Behind the tilting head of a robot's wrist is an opening, 146 × 126 mm, through which its last motor is fitted. It needs a removable lid that keeps out dust and splashes to IP54, 200 a year. The rear face round the opening is 180 × 160 mm with 22 mm corners, and the opening sits 2 mm to one side of its middle. Shallow arches, 96 mm wide and 7 mm deep, are cut into the middle of the two 180 mm edges. Four M5 threads lie at the corners of a 120 × 143 mm rectangle about the face's middle. A 3 mm foam seal, squeezed to 2 mm, goes under the lid. The head swings through 250°.

The foam needs an even but light squeeze, which a flat plate can give. I use 3 mm mild steel, laser-cut, deburred and painted. It is stiff enough to bridge the 143 mm between screws without a folded rim, and no press tool is needed.

The outline is 178 × 158 mm with 21 mm corners. That is 1 mm inside the housing's edge all round, so a slightly uneven casting never leaves the lid standing proud to catch on something as the head swings. It covers the opening with at least 14 mm to spare on every side. It also bridges the two arches, where a 10 mm band of the face remains to press the foam against.

Four 5.5 mm holes near the corners take the M5 screws, outside the arches, where there is solid metal behind them.

The part in CadQuery (millimetres):

```python
"""Tilt cover."""

import cadquery as cq

SHEET = 3.04
CLEAR = {3: 3.4, 4: 4.5, 5: 5.5, 6: 6.6, 8: 9, 10: 11, 12: 13.5, 16: 17.5, 20: 22}
REDUCER_5_Y = -80
TILT_FAR = 106
TILT_HALF = 80


def corners(width, height, centre=(0, 0)):
    return [(centre[0] + a * width / 2, centre[1] + b * height / 2) for a, b in ((1, 1), (-1, 1), (-1, -1), (1, -1))]


TILT_COVER_SCREWS = corners(120, 143)


result = (
    cq.Workplane("XY")
    .box(TILT_FAR - REDUCER_5_Y - 8, 2 * TILT_HALF - 2, SHEET, centered=(True, True, False))
    .edges("|Z")
    .fillet(21)
    .faces(">Z")
    .workplane()
    .pushPoints(TILT_COVER_SCREWS)
    .hole(CLEAR[5])
)
```
